A robot picks up tools thousands of times, and a round pin on each tool must find the same place within ±0.02 mm. This bush receives that pin.

- Pin: 4 h5, standing 3.5 mm out of the tool's face.
- Seat in the robot's plate: blind, 7.5 H6, 4.1 mm deep. The last 0.5 mm is only 7.3 mm across.
- The plate is soft stainless steel and meets the tool's face metal to metal, so the bush may not stand proud.
- Side load: 554 N, from twist on the tool.
- It must stay in by itself when the pin withdraws, and it is wiped with alcohol.
- 1,000 a year.

Repeated entry of a hard pin would wear soft steel, so the bush is stainless 420, turned from bar, hardened and ground.

It is a plain sleeve 4 mm long. On the floor of its 4.1 mm seat it lies 0.1 mm below the mating face. The outside is ground 0.02 mm over the seat for a press fit. A nose of 7.2 mm, 0.6 mm long, leads it in and clears the narrower end of the seat.

Pressing closes the bore by about half the interference. It is therefore ground to 4.02 mm and ends near 4.01 mm, which leaves the pin some 0.01 to 0.03 mm of play. That is at most ±0.015 mm of shift. A 0.3 mm chamfer at the mouth guides the pin.

The press length is 3.1 mm, so twist loads the plate with 554 / (7.5 x 3.1) = 24 MPa.

CAD program (build123d, mm):

```python
"""Locating bush. z = 0 is its outer face, 0.1 mm under the plate's mating face; +z points to the tool."""

from build123d import *

LEAD = 0.3  # length of the cone behind the nose, and chamfer at the bore's mouth
BUSH_PRESS = 0.02
BUSH_D = 7.5
BUSH_BORE = 4
BUSH_L = 4
PIN_PLAY = 0.02  # the bore is ground this much over; pressing takes half of it back
BUSH_NOSE_L, BUSH_NOSE_STEP = 0.6, 0.3  # a slimmer nose leads the bush into its seat and stands on the floor
UP = (Align.CENTER, Align.CENTER, Align.MIN)
DOWN = (Align.CENTER, Align.CENTER, Align.MAX)


def rims(part, *places):
    """The circular edges about z at each (diameter, height)."""
    circles = part.edges().filter_by(GeomType.CIRCLE)
    return [e for e in circles for d, z in places if abs(2 * e.radius - d) < 1e-4 and (e.arc_center - Vector(0, 0, z)).length < 1e-4]


d = BUSH_D
bore = BUSH_BORE

with BuildPart() as sleeve:
    Cylinder((d + BUSH_PRESS) / 2, BUSH_L - BUSH_NOSE_L - LEAD, align=DOWN)
    with Locations((0, 0, BUSH_NOSE_L - BUSH_L)):
        Cone((d - BUSH_NOSE_STEP) / 2, (d + BUSH_PRESS) / 2, LEAD, align=UP)
        Cylinder((d - BUSH_NOSE_STEP) / 2, BUSH_NOSE_L, align=DOWN)
    Hole((bore + PIN_PLAY) / 2)
    chamfer(rims(sleeve, (bore + PIN_PLAY, 0)), LEAD)

result = sleeve.part
```
